Design the cross plate that closes the outlet end of two silicone barrels in a wire-coating robot. Datum: hull centreline (y) and keel (z), in mm.

- Barrel necks at y ±75, z 108: an 84 mm sleeve passes through, and a 127 mm flange bears on the inner face. Two M4 screws per neck, at y ±38 from its axis and z 70.
- A relief valve, 15 across, passes 52 above each neck's axis and must fit from outside.
- M5 tie bars at y ±30 and ±120, z 42 and 174.
- The deck lies on top at z 184.7, with M4 screws at y ±108.
- The hull's stern hangs on M4 threads at y 0 and ±104, z 160.
- Room: y ±141 at z 108.
- One barrel may push with 8 kN if its hose plugs.
- 40 a year.

The 8 kN case decides the plate. It presses on a ring round one neck, and the tie bars hold it 66 mm above and below. The strip outside the neck's hole has to carry half of it.

I use 9.53 mm 6061 plate, 270 mm wide, and let it bulge to 278 mm beside the necks, which still clears the hull. The strip is then 139 - 117.3 = 21.7 mm wide. Half the load bends it with about 65 N m, and its section modulus is 328 mm³: near 200 MPa, against a yield of 276.

The outline and openings are laser cut; only the screw holes and threads need further set-ups. Each neck has an 84.6 mm hole that runs up into a 16 mm slot, so neck and valve share one opening. The deck's screws enter the top edge, 10 mm deep. A small window low between the barrels saves weight.

CAD program (FreeCAD, mm):

```python
"""Outlet plate. Holds the barrels' necks; the caps unscrew through it."""

import math
import FreeCAD as App
import Part
from FreeCAD import Vector

PLATE_5 = 4.76
PLATE_10 = 9.53
PITCH = {3: 0.5, 4: 0.7, 5: 0.8, 6: 1, 8: 1.25}
CLEAR = {3: 3.4, 4: 4.5, 5: 5.5, 6: 6.6, 8: 9}
WALL = 2.5
LEDGE_Z = 192
BARREL_Y = 75
BARREL_Z = 108
NECK_D = 84
NECK_SCREWS = [(-38, -38), (38, -38)]
VALVE_RISE = 52
VALVE_SLOT = 16
TIE_AT = (45, 66)  # four tie bars stand evenly round each barrel, so that its thrust bearing stays square under load
TIES = [(side * BARREL_Y + a * TIE_AT[0], BARREL_Z + b * TIE_AT[1]) for side in (-1, 1) for a in (-1, 1) for b in (-1, 1)]
TUB_SCREWS = [(y, 160) for y in (-104, 0, 104)]
DECK_Z = LEDGE_Z - WALL
DECK_UNDER = DECK_Z - PLATE_5
DECK_SCREWS = [(PLATE_10 / 2, y) for y in (-108, 108)]
X, Z = Vector(1, 0, 0), Vector(0, 0, 1)


def rounded(points):
    """A closed wire through points (y, z) or (y, z, corner radius)."""
    ends, edges = [], []
    for k, (y, z, *r) in enumerate(points):
        p = Vector(0, y, z)
        if r and r[0]:
            a, b = ((Vector(0, *points[i % len(points)][:2]) - p).normalize() for i in (k - 1, k + 1))
            half = a.getAngle(b) / 2
            middle = (a + b).normalize()
            ends.append((p + a * (r[0] / math.tan(half)), p + middle * (r[0] / math.sin(half) - r[0]), p + b * (r[0] / math.tan(half))))
        else:
            ends.append((p, None, p))
    for k, (a, mid, b) in enumerate(ends):
        if mid is not None:
            edges.append(Part.Arc(a, mid, b).toShape())
        following = ends[(k + 1) % len(ends)][0]
        if (following - b).Length > 1e-6:
            edges.append(Part.LineSegment(b, following).toShape())
    return Part.Wire(edges)


def mirrored(half):
    """An outline that is symmetric about its first coordinate's zero."""
    return half + [(-a, *rest) for a, *rest in half[::-1]]


def prism(points):
    return Part.Face(rounded(points)).extrude(X * PLATE_10)


def holes(points, d):
    return [Part.makeCylinder(d / 2, PLATE_10, Vector(0, y, z), X) for y, z in points]


def tapped(p, m, depth):
    """A thread to a depth, drilled three pitches further and ending in the drill's point."""
    core, end = (m - PITCH[m]) / 2, depth + 3 * PITCH[m]
    return [
        Part.makeCylinder(m / 2, depth, p, -Z),
        Part.makeCylinder(core, end, p, -Z),
        Part.makeCone(core, 0, 0.6 * core, p - Z * end, -Z),
    ]


def keyhole(centre, d):
    """An opening for a barrel's neck, with a slot above it for the valve."""
    y, z = centre
    r = VALVE_SLOT / 2
    top = z + VALVE_RISE + r
    return holes([centre], d) + [prism([(y - r, z), (y + r, z), (y + r, top, r), (y - r, top, r)])]


BARRELS = [(-BARREL_Y, BARREL_Z), (BARREL_Y, BARREL_Z)]
NECK_BOLTS = [(y + a, z + b) for y, z in BARRELS for a, b in NECK_SCREWS]

plate = prism(mirrored([
    (135, DECK_UNDER, 3),
    (135, BARREL_Z + 58),
    (139, BARREL_Z + 28, 50),  # wider beside the necks
    (139, BARREL_Z - 28, 50),
    (135, BARREL_Z - 58),
    (135, 28, 22),
]))

cuts = holes(TIES, CLEAR[5])
for x, y in DECK_SCREWS:
    cuts += tapped(Vector(x, y, DECK_UNDER), 4, 10)
for centre in BARRELS:
    cuts += keyhole(centre, NECK_D + 0.6)
cuts.append(prism(mirrored([(6, 70, 5), (20, 40, 4)])))
cuts += holes(NECK_BOLTS, CLEAR[4])
cuts += holes(TUB_SCREWS, 4)

result = plate.cut(cuts).removeSplitter()
Part.show(result)
```
